In a plasma torch, a high-voltage lead ends in a brass terminal on the axis. The sleeve keeps both apart from the earthed metal around them.

Datum: the rear face of the ceramic ring in front.
- Ceramic hub: 13 mm across, 8 mm long.
- Terminal: 10 mm across, ends 26 mm behind the datum. The lead behind it is 6 mm thick.
- Earthed base: front face at 31 mm, with a 10 mm bore as far as 50 mm. An O-ring of 10 x 1.5 mm on that face must be squeezed by a quarter.
- Air enters through the base's face by a 3.5 mm hole, 10.5 mm off the axis, into a chamber 28 mm across and 3 mm deep, and flows forward from there inside a 19 mm bore. It must stay free.
- Up to 10 kV peak; about 60 °C.
- It goes in from the front, unseen, together with ceramic and lead.
- 400 a year.

PTFE insulates well, stands the heat and turns easily from ground rod, so no mould is needed.

The body is 16 mm across. The air hole's inner edge is 8.75 mm off the axis, so the body clears it by 0.75 mm and leaves a 1.5 mm ring for the flow. Round the terminal the bore is 10.2 mm, with 2.9 mm of PTFE outside it. The mouth is widened to 13.2 mm to overlap the ceramic hub, so there is no straight path from brass to earth at that joint.

The shoulder lies 29.9 mm behind the datum. That leaves 1.1 mm for the 1.5 mm O-ring, the quarter squeeze asked for, and traps the sleeve without a fastener.

A neck of 9.9 mm lines the base's bore, with 6.5 mm inside for the lead. Its last 4 mm taper to 7.5 mm, so that it finds the hole blind.

The model, in OpenSCAD:

```openscad
// Insulating sleeve. z runs rearward from the torch's tip: the datum, the ceramic ring's rear face, lies at z = 98 (SWIRL_END).

$fn = 96;

BASE_START = 129;
SWIRL_END = 98;
HUB_END = 106;
HUB_D = 13;
SMALL_CORD = 1.5;
SQUEEZED = 0.75;
CONTACT_D = 10;
CONTACT_END = 124;
BASE_FLOOR = 148;
SLEEVE_D = 16;
SLEEVE_NECK = 10;
SLEEVE_BORE = 6.5;
SLEEVE_TIP = 7.5;
SLEEVE_TAPER = 4;
SLEEVE_MOUTH = HUB_D + 0.2;
SLEEVE_STEP = HUB_END + 0.2;
SLEEVE_ROOM = CONTACT_D + 0.2;
SLEEVE_FLOOR = CONTACT_END + 0.2;
SLEEVE_SHOULDER = BASE_START - SMALL_CORD * SQUEEZED;
eps = 0.01;

// A turned piece, from the (diameter, z) corners of its half section.
module turned(outline) {
    rotate_extrude()
        polygon([for (p = outline) [p[0] / 2, p[1]]]);
}

module bore(d, start, end) {
    translate([0, 0, start])
        cylinder(d = d, h = end - start);
}

neck = SLEEVE_NECK - 0.1;
tip = BASE_FLOOR + SLEEVE_TAPER;

module sleeve() {
    difference() {
        turned([
            [SLEEVE_BORE, SWIRL_END],
            [SLEEVE_D, SWIRL_END],
            [SLEEVE_D, SLEEVE_SHOULDER],
            [neck, SLEEVE_SHOULDER],
            [neck, BASE_FLOOR],
            [SLEEVE_TIP, tip],
            [SLEEVE_BORE, tip]
        ]);
        bore(SLEEVE_ROOM, SWIRL_END - eps, SLEEVE_FLOOR);
        bore(SLEEVE_MOUTH, SWIRL_END - eps, SLEEVE_STEP);
    }
}

sleeve();
```
